A small motor hangs in the corner of a white working chamber and needs a cover against splashes and fingers; 200 a year. Take the motor's axis as x = y = 0, y toward the back, and heights downward from the underside of the block that carries it.

The chamber's walls are at y 25 and x 36.8, meeting in a small bend. The block above closes the top from x -23 and y -30 to both walls. The motor is 35 mm square and reaches from 20 to 54 mm down. Its leads leave through a 14 mm hole in the right wall at y 7, 70 mm down. M3 screws come through that wall at y -24, 35 and 68 mm down, and project 4.8 mm.

Sample tubes swing past in front and reach back to y -32. A pusher passes on the left at x -40. The cover is wiped with ethanol.

Chamber walls and block already close three sides, so I need only a shell with a front, a left side and a bottom. At 200 a year, with bosses inside and a sloping underside, printing in PA12 costs no tool. White paint gives it a surface that wipes clean.

The front lies at y -30, 2 mm behind the swinging tubes. The shell reaches 90 mm down, so it hides the lead hole. From 52 mm down the left side slopes in toward the wall, which leaves the chamber more open. The slope clears the motor's lower edge by 0.6 mm.

Walls are 2 mm thick, and the front's outer edges are rounded to 2.5 mm. Two bosses against the right wall have 4 mm holes, 7 mm deep, for M3 brass inserts, so none of the cover's screws shows in the chamber. The rear lower corner is cut back to clear the wall's bend.

The shell's top and rear edges stop 0.4 mm short of the block above and the wall behind. A print can come out 0.3 mm large, and paint adds to that, so with no gap it might jam there and its inserts miss the screws. No finger passes so narrow a slit, and little of a splash does.

The part in CadQuery (millimetres):

```python
"""Motor cover. A shell that the chamber's walls close behind and at the right.
The motor's axis is at x = 8, y = 143, and the underside of the block above at z = 273; z points up."""

import math
import cadquery as cq

LID_BAY = 220
RIB_T = 10
SCREEN_BAY = 118
INSIDE = (LID_BAY + RIB_T + SCREEN_BAY) / 2
RIB_X0 = LID_BAY - INSIDE
WALL_Y = 168
LINER_T = 1.21
LINER_X = RIB_X0 - LINER_T
SWITCH_X0 = -15
SWITCH_Y0 = 113
SWITCH_Z0 = 273
HOUSING_Z0, HOUSING_KNEE_Z, HOUSING_TOE_X, HOUSING_WALL = 183, 221, 21, 2
HOUSING_SPOTS = [(119, 205), (119, 238)]
HOUSING_GAP = 0.4  # to the block above and the wall behind, for a large print and its paint

TOP_Z = SWITCH_Z0 - HOUSING_GAP
SLOPE = math.atan2(HOUSING_KNEE_Z - HOUSING_Z0, HOUSING_TOE_X - SWITCH_X0)


def closed_side(e):
    """Whether an edge lies clear of the open right side and top."""
    return e.Center().x < LINER_X - 1 and e.Center().z < SWITCH_Z0 - 1


def prism(y, depth, corners, r):
    """The polygon (x, z) extruded backwards from y, with its toe and knee rounded."""
    return (
        cq.Workplane("XZ", origin=(0, y, 0))
        .polyline(corners)
        .close()
        .extrude(-depth)
        .edges("|Y")
        .filter(closed_side)
        .fillet(r)
    )


housing = prism(
    SWITCH_Y0,
    WALL_Y - HOUSING_GAP - SWITCH_Y0,
    [
        (LINER_X, HOUSING_Z0),
        (HOUSING_TOE_X, HOUSING_Z0),
        (SWITCH_X0, HOUSING_KNEE_Z),
        (SWITCH_X0, TOP_Z),
        (LINER_X, TOP_Z),
    ],
    5,
)
housing = housing.faces("<Y").edges().filter(closed_side).fillet(2.5)

cavity = prism(
    SWITCH_Y0 + HOUSING_WALL,
    WALL_Y - SWITCH_Y0,
    [
        (LINER_X, HOUSING_Z0 + HOUSING_WALL),
        (HOUSING_TOE_X + HOUSING_WALL * math.tan(SLOPE / 2), HOUSING_Z0 + HOUSING_WALL),
        (SWITCH_X0 + HOUSING_WALL, HOUSING_KNEE_Z + HOUSING_WALL * math.tan(math.pi / 4 - SLOPE / 2)),
        (SWITCH_X0 + HOUSING_WALL, TOP_Z),
        (LINER_X, TOP_Z),
    ],
    5 - HOUSING_WALL,
)
housing = housing.cut(cavity)

for y, z in HOUSING_SPOTS:  # bosses for brass inserts
    boss = (
        cq.Workplane("YZ", origin=(LINER_X, 0, 0))
        .moveTo(SWITCH_Y0 + 1, z - 4.5)
        .lineTo(y, z - 4.5)
        .threePointArc((y + 4.5, z), (y, z + 4.5))
        .lineTo(SWITCH_Y0 + 1, z + 4.5)
        .close()
        .extrude(-9)
    )
    housing = housing.union(boss)

holes = (
    cq.Workplane("YZ", origin=(LINER_X, 0, 0))
    .pushPoints(HOUSING_SPOTS)
    .circle(4 / 2)
    .extrude(-7)
)
housing = housing.cut(holes)

# clears the bend between the chamber's walls
bend = (
    cq.Workplane("XY", origin=(0, 0, HOUSING_Z0))
    .polyline([(LINER_X - 2, WALL_Y), (LINER_X, WALL_Y), (LINER_X, WALL_Y - 2)])
    .close()
    .extrude(HOUSING_WALL)
)
housing = housing.cut(bend)

result = housing
```
